A servo's third reduction, 3:1, ends in this wheel, which receives 42 N at its teeth at stall from a 12-tooth pinion, module 0.4, shift +0.3, and hands 0.31 N m to the pinion that carries it. Taking the wheel's lower face as zero, the driving pinion stands 9.6 mm away with teeth from -2.35 to 2.1 mm, beneath a 4.5 mm flange whose underside is at 2.2; on the opposite side, 11 mm away, are a 6.6 mm shaft and a gear face at -0.4. The carrying pinion's end spans 0 to 2.15 mm, 6.24 mm over its 12 teeth of module 0.5 and shift +0.3, root 5.05, and alone takes end thrust; everything runs in grease at some 860 rpm, and 1,500 wheels are required yearly.

Twelve teeth and 3:1 give 36, which at module 0.4 fits the 9.6 mm centres with a shift of -0.3. The tips reach 14.96 mm, so the rim passes the 6.6 mm shaft by 0.22 mm.

The wheel is a plain disc 2 mm thick. That leaves 0.2 mm under the flange, which the teeth pass, and lets the carrying pinion stand 0.15 mm proud to take the thrust. Tooth stress is 42/(2 x 0.4 x 0.3) = about 175 N/mm², so I use 16MnCr5, hobbed and case hardened.

The hole is broached right through: a 5.3 mm bore with 12 tooth-shaped slots, 6.20 mm over their ends. The pinion's end presses in 0.04 mm tight and drives on its flanks. The hole is stopped off from the case so that it stays tough on the press.

The model, in FreeCAD:

```python
"""Third wheel."""

import math
import FreeCAD as App
import Part
from FreeCAD import Vector

PRESSURE_ANGLE = 20
BACKLASH = {0.3: 0.02, 0.4: 0.015, 0.5: 0.012}  # off the tooth thickness of each gear, by its module; with the play of the gears on the pins they turn on, the servo's output shaft loses 0.5 degrees
WHEEL_3 = (0.4, 36, -0.3)
PINION_3 = (0.5, 12, 0.3)
PRESS = 0.02
WHEEL_3_T = 2
STUB_3 = (5.3, 6.2)
TOOTH_EDGE = 0.1


def polar(radius, angle):
    return Vector(radius * math.cos(math.radians(angle)), radius * math.sin(math.radians(angle)), 0)


def tip_d(gear):
    module, teeth, shift = gear
    return module * (teeth + 2 + 2 * shift)


def root_d(gear):
    module, teeth, shift = gear
    return module * (teeth - 2.5 + 2 * shift)


def half_tooth(gear, radius):
    """Half the angle that an involute tooth takes at that radius."""
    module, teeth, shift = gear
    alpha = math.radians(PRESSURE_ANGLE)
    base = module * teeth / 2 * math.cos(alpha)
    local = math.acos(min(base / radius, 1))
    thickness = module * (math.pi / 2 + 2 * shift * math.tan(alpha)) - BACKLASH[module]
    return math.degrees(thickness / (module * teeth) + math.tan(alpha) - alpha - math.tan(local) + local)


def toothed(gear, inner=None, outer=None, thinner=0.0):
    """The outline of a spur gear with rounded roots, or cut off between two diameters; a tooth lies on +x."""
    module, teeth, _ = gear
    low, high = (inner or root_d(gear)) / 2, (outer or tip_d(gear)) / 2
    foot = low if inner else low + module / 4
    flank = [(r, half_tooth(gear, r) - math.degrees(thinner / 2 / r)) for r in (foot, (foot + high) / 2, high)]
    edges = []
    for k in range(teeth):
        at, pitch = k * 360 / teeth, 360 / teeth
        rising = [polar(r, at - half) for r, half in flank]
        falling = [polar(r, at + half) for r, half in reversed(flank)]
        arcs = [
            rising,
            (rising[-1], polar(high, at), falling[0]),
            falling,
            (falling[-1], polar(low, at + pitch / 2), polar(foot, at + pitch - flank[0][1])),
        ]
        edges += [Part.Arc(*points).toShape() for points in arcs]
    return Part.Face(Part.Wire(edges))


def turned(profile):
    """The half section of a round piece, from (diameter, height) corners."""
    points = [Vector(d / 2, 0, z) for d, z in profile]
    return Part.Face(Part.makePolygon(points + points[:1]))


def blank(d, length, bore=0.0):
    """Profile of a plain gear blank with broken tooth ends."""
    return [(bore, 0), (d - 2 * TOOTH_EDGE, 0), (d, TOOTH_EDGE), (d, length - TOOTH_EDGE), (d - 2 * TOOTH_EDGE, length), (bore, length)]


WHEEL_3_PROFILE = blank(tip_d(WHEEL_3), WHEEL_3_T, STUB_3[0])


def star(pinion, stub):
    """A wheel's hole, which takes the stub teeth of its pinion."""
    return toothed(pinion, stub[0] - PRESS, stub[1], PRESS)


axis = Vector(0, 0, 1)
height = Vector(0, 0, WHEEL_3_T)

# The section starts in a tooth gap, so that the seam of the revolution is cut away
section = turned(WHEEL_3_PROFILE).rotated(Vector(), axis, 180 / WHEEL_3[1])
teeth = toothed(WHEEL_3, outer=tip_d(WHEEL_3) + TOOTH_EDGE / 2)
broached = star(PINION_3, STUB_3)

part = section.revolve(Vector(), axis, 360)
part = part.common(teeth.extrude(height))
result = part.cut(broached.extrude(height))
Part.show(result)
```
